- Middle layer of a small two-key keypad: it keeps the top film off the circuit and gives the key domes room.
- Datum: middle of the keypad's upper reference line; v runs down the face, mm.
- Circuit board below and film above share one outline: a straight edge at v 1.3, an arc of 38 radius with its tip at v 15.4, and 2.7 corner radii. Both are bonded to this layer.
- Two snap domes, 8.4 across and 0.5 high at rest, at (±8.2, 8.5). Their legs must move freely, and the film must lie flat over them. The board has a 0.8 vent hole under each dome, at (±8.2, 5.5), which lets the air out.
- Two lamps on the board at (0, 4.4) and (0, 10), each needing at least 2.5 of clear opening.
- Dry rooms; finger presses of a few newtons.
- 20,000 a year; low tool cost matters.

The dome's height settles the thickness: 0.5 mm in all, PET film together with the adhesive on both its faces, brings the top film level with the crowns, so the keypad stays flat and the domes aren't preloaded.

Each key hole is 9 mm across, which leaves 0.3 mm round the 8.4 mm dome for its legs to spread. The lamp holes are 3 mm, a size that a steel-rule die can still punch. Four separate holes, rather than one large window, keep film between keys and lamps for the adhesive. The narrowest web, between a key hole and the curved edge, is 1.3 mm.

The outline repeats that of the neighbours, so the stack can be lined up by its edge. Adhesive-backed sheet cut on a steel-rule die avoids a hard tool.

The model, in OpenSCAD:

```openscad
// Keypad spacer. The origin is the brief's datum, with y = -v; the circuit board's side is at z = 0.

$fn = 96;

keypad_top = -1.3;
keypad_tip = -15.4;
keypad_r = 38;
keypad_corner = 2.7;
keys = [[-8.2, -8.5], [8.2, -8.5]];
key_d = 9;
lamps = [[0, -4.4], [0, -10]];
lamp_d = 3;  // the least hole of a steel-rule die
spacer_t = 0.5;

module keypad() {
    offset(r = keypad_corner)
        offset(delta = -keypad_corner)
            intersection() {
                translate([0, keypad_tip + keypad_r])
                    circle(r = keypad_r, $fn = 360);
                translate([-keypad_r, keypad_top - keypad_r])
                    square([2 * keypad_r, keypad_r]);
            }
}

linear_extrude(height = spacer_t)
    difference() {
        keypad();
        for (p = keys)
            translate(p) circle(d = key_d);
        for (p = lamps)
            translate(p) circle(d = lamp_d);
    }
```
